The shaft joins the two wheels of a turbocharger and turns at 85,000 rpm. Distances start at the turbine wheel's joint face and run toward the compressor.

- Turbine wheel: investment cast, 20 mm boss, with a locating bore 10.03 mm across and 3 mm deep. The joint is permanent and sees hot gas.
- Seal ring at 6 mm: 1.55 mm wide, 0.9 mm wall, sprung into a fixed 20.5 mm bore. It needs more side play than the rotor's 0.08 mm end float.
- Two bronze sleeves, 12.25 mm bore and 11 mm long, centred at 27.5 and 53.5 mm.
- Collar, slinger and compressor wheel: 8 mm bores, stacked from 62 to 128 mm and clamped endways. The collar's bore has a 0.5 mm chamfer.
- Nut: M8 x 1.25 left-hand, 9.4 mm high.
- Made 20,000 times a year.

Balance at this speed depends on every diameter sharing one axis. So stem, journals, seal boss and ring groove are ground in one holding, after welding and hardening.

The blank is 42CrMo4, headed in two blows with its thread rolled on. A 10 x 2.5 mm stub centres it in the wheel for the weld. Only the journals are induction hardened, so the thread stays tough. The weld would not by itself: 42CrMo4 turns hard and brittle beside a seam as it cools. So the joint is preheated to about 300 °C, and the seam is tempered at about 600 °C before the journals are hardened.

The journals are 12.2 mm, which gives the sleeves 0.05 mm play. They end in a shoulder that takes the clamped stack. Its corner has a 0.4 mm radius, which the collar's chamfer clears. The stem is 7.99 mm, so the stack slides on with 0.01 mm play.

The seal groove is 1.66 mm wide, for 0.11 mm side play, and 18.3 mm across, which leaves 0.2 mm under the ring. The thread starts 2 mm inside the wheel's nose, so the nut always reaches the wheel.

CAD program (FreeCAD, mm):

```python
"""Shaft, along Z. The turbine wheel's joint face is at Z = -101, and the compressor lies toward -Z."""

import FreeCAD as App
import Part
from FreeCAD import Vector

SEAL_BORE = 20.5
THRUST_Z = -166
END_FLOAT = 0.08
JOURNAL_D, SHAFT_D, STEM_PLAY, BOSS_Z, SEAL_BOSS_D, SHAFT_END = 12.2, 8, 0.01, (-112, -101), 20, -240
LEAD_IN = 0.4
COLLAR_T = 3
RING_GROOVE_W = 1.66
T_RING_Z = -107
T_RING_H = 0.9  # the iron seal ring is slim enough to spread over the boss
COLLAR_Z = THRUST_Z + END_FLOAT / 2
SHOULDER_Z = COLLAR_Z + COLLAR_T


def groove(r0, r1, z, width):
    """Corners of a groove from radius r0 to r1, passed toward -Z."""
    return [(r0, z + width / 2), (r1, z + width / 2), (r1, z - width / 2), (r0, z - width / 2)]


STUB_D, STUB_H = 10, 2.5  # centres the shaft in the wheel for welding
SHAFT_THREAD, SHAFT_PITCH = 13, 1.25  # M8 left-hand
THREAD_END, BLANK_R = SHAFT_END + SHAFT_THREAD, (SHAFT_D - 0.65 * SHAFT_PITCH) / 2
SHAFT_TIP = [(SHAFT_D / 2 - 0.8, SHAFT_END), (SHAFT_D / 2, SHAFT_END + 0.8), (SHAFT_D / 2, THREAD_END), (BLANK_R, THREAD_END), (BLANK_R, THREAD_END + 2)]
T_RING_GROOVE_D = SEAL_BORE - 2 * T_RING_H - 0.4
STEM_R, NECK_Z = (SHAFT_D - STEM_PLAY) / 2, BOSS_Z[0] - 3
SHAFT_SHANK = [(STEM_R, THREAD_END + 3), (STEM_R, SHOULDER_Z), (JOURNAL_D / 2 - LEAD_IN, SHOULDER_Z), (JOURNAL_D / 2, SHOULDER_Z + 2 * LEAD_IN), (JOURNAL_D / 2, NECK_Z)]
SHAFT_BOSS = [(SEAL_BOSS_D / 2, BOSS_Z[0] - 1), *groove(SEAL_BOSS_D / 2, T_RING_GROOVE_D / 2, T_RING_Z, RING_GROOVE_W)[::-1], (SEAL_BOSS_D / 2, BOSS_Z[1])]
STUB_Z = BOSS_Z[1] + STUB_H
corners = [(0, SHAFT_END), *SHAFT_TIP, *SHAFT_SHANK, *SHAFT_BOSS, (STUB_D / 2, BOSS_Z[1]), (STUB_D / 2, STUB_Z), (0, STUB_Z)]

profile = Part.makePolygon([Vector(x, 0, z) for x, z in corners + corners[:1]])
body = Part.Face(profile).revolve(Vector(0, 0, 0), Vector(0, 0, 1), 360)

# root of the journal's shoulder
r = STEM_R + 0.5
shoulder_root = [
    e for e in body.Edges
    if isinstance(e.Curve, Part.Circle) and e.Curve.Radius < r and abs(e.Curve.Center.z - SHOULDER_Z) < 0.5
]
result = body.makeFillet(LEAD_IN, shoulder_root)
Part.show(result)
```
